At the rear end of a robot's traverse tube, this part closes the tube and carries two shock absorbers that catch the carriage if it overruns.

Datum: the rail seats on the tube's top, on its centre line.

- Tube: mild steel, 250 × 150 × 8 mm, outer corners 14 mm; its top is 0.5 mm above the datum.
- Absorbers: thread M25 × 1.5, each held by two nuts 30 mm across flats. Axes 50 mm to either side and 47.5 mm up, level with the middle of the carriage plate that strikes them.
- Each overrun brings 267 J, drive push included, over 25 mm of stroke: about 10.7 kN on average, shared by both.
- It must stay straight after an overrun.
- Indoors; 120 a year.

Both jobs fit in one flat plate: a lower part that covers the tube's end, and a neck that rises to the absorbers. It is laser-cut S235 and welded on.

The lower part is 242 × 142 mm, set in 4 mm all round except under the neck, so that a fillet weld lies on the tube's end face without standing proud. Where the neck crosses the tube's top edge, the fillet lies on the tube's top instead, against the neck's front face, and holds its root over the full 144 mm. The neck is 144 mm wide and ends 70 mm above the rail seats. That leaves a full seat round each 30 mm nut.

The neck's root decides the thickness. It lies at the tube's top, 47 mm below the absorbers' axes, so 10.7 kN gives 503 N·m. On 144 × 12 mm that is 146 MPa, below the 235 MPa yield. In 10 mm plate it would be 210 MPa, with only 12% left for the peak above the average.

The holes are 25.5 mm, clear of the thread, since the nuts clamp from both faces. A 4 mm radius eases the corners where neck and body meet.

The model, in FreeCAD:

```python
"""End plate, drawn lying flat: y is the height above the rail seats, and the face at z = 12 goes against the tube."""

import math
import FreeCAD as App
import Part
from FreeCAD import Vector

SIDES = (-1, 1)
BLOCK = {25: (40, 5.5, 48, 84, 58, 35, 35, 8), 20: (30, 4.6, 44, 77.5, 50.5, 36, 32, 6)}
SKIM = 0.5  # the pedestal and its tube are too large to mill: their seats are ground so deep
GUIDE_H = BLOCK[25][0]
TUBE_W = 250
TUBE_H = 150
END_PLATE_T, END_PLATE_SET, END_PLATE_EAR = 12, 4, (144, 70)
ABSORBER_HOLE = 25.5
PLATE_T = 15
REAR_ABSORBER = (50, GUIDE_H + PLATE_T / 2)


def outline(points, radii):
    """A face within points, with a radius for each corner."""
    points = [Vector(x, y, 0) for x, y in points]
    arcs = []
    for a, b, c, r in zip(points[-1:] + points[:-1], points, points[1:] + points[:1], radii):
        u, v = (a - b).normalize(), (c - b).normalize()
        half = u.getAngle(v) / 2
        start, end = b + u * (r / math.tan(half)), b + v * (r / math.tan(half))
        middle = b + (u + v).normalize() * (r / math.sin(half) - r)
        arcs.append((start, middle, end))
    edges = []
    for arc, following in zip(arcs, arcs[1:] + arcs[:1]):
        edges.append(Part.Arc(*arc).toShape())
        edges.append(Part.LineSegment(arc[2], following[0]).toShape())
    return Part.Face(Part.Wire(edges))


def make_end_plate():
    w, ear, low = TUBE_W / 2 - END_PLATE_SET, END_PLATE_EAR[0] / 2, SKIM + END_PLATE_SET - TUBE_H
    half = [(w, low), (w, SKIM - END_PLATE_SET), (ear, SKIM - END_PLATE_SET), (ear, END_PLATE_EAR[1])]
    face = outline(half + [(-x, z) for x, z in half[::-1]], [10, 10, 4, 15, 15, 4, 10, 10])
    plate = face.extrude(Vector(0, 0, END_PLATE_T))
    holes = [Part.makeCylinder(ABSORBER_HOLE / 2, END_PLATE_T, Vector(s * REAR_ABSORBER[0], REAR_ABSORBER[1], 0)) for s in SIDES]
    return plate.cut(holes)


result = make_end_plate()
Part.show(result)
```
